A spraying drone keeps its power board in a flat metal body. The board goes in and out through a round hatch in the top plate, and this part closes that hatch against spray and wash water.

Measured from the hatch's centre, on the plate's upper face:
- The hatch is 144 mm across.
- Six M4 threads lie in the plate on a radius of 79 mm, at 30° and every 60° from there.
- A soft foam ring, 3 mm thick when free, lies round the hatch and must be squeezed to 2 mm.
- An outer cover comes down to 3 mm above the plate, 89 mm to each side of the centre line.
- The closure carries no load except the foam's push.
- It is opened for service only.
- 24 are needed a year.

The hatch needs a flat closure that presses evenly on foam. A plain disc does this, so it is laser-cut from 1 mm 5052-H32 and needs no fold. This alloy stands spray and wash water without a coating, and the disc is left bright.

The diameter is 172 mm. That gives a sealing band of (172 − 144) / 2 = 14 mm, and keeps the edge at 86 mm, inside the outer cover's 89 mm.

Six 4.5 mm holes match the threads on the 79 mm radius. This radius is the middle of the band, so each hole has 4.75 mm of metal and foam on both sides. The screws are 79 mm apart, and soft foam needs little force between them, so 1 mm of sheet is enough and a stiffening rim is left out.

Nothing in the disc stops the screws when the foam is at 2 mm; tightened hard, they would crush it and dish the sheet. So each screw is first turned until its head just touches the lid on the free foam, and then 1 / 0.7 = 1.4 turns more, a little at a time all round. Medium threadlocker holds it there.

The model, in FreeCAD:

```python
"""Lid. Its underside is z = 0, which lies 2 mm above the plate's upper face once the foam is squeezed."""

import math

import FreeCAD as App
import Part
from FreeCAD import Vector

CLEAR = {3: 3.4, 4: 4.5, 5: 5.5, 6: 6.6, 8: 8.5}
LID_D = 172
LID_T = 1
LID_SCREW_R = 79


def polar(radius, angle):
    return radius * math.cos(math.radians(angle)), radius * math.sin(math.radians(angle))


LID_SCREWS = [polar(LID_SCREW_R, angle) for angle in range(30, 360, 60)]


def sheet_lid():
    """Shuts the hatch against spray and wash water."""
    lid = Part.makeCylinder(LID_D / 2, LID_T)
    holes = [Part.makeCylinder(CLEAR[4] / 2, LID_T + 2, Vector(x, y, -1)) for x, y in LID_SCREWS]
    return lid.cut(holes)


result = sheet_lid()
Part.show(result)
```
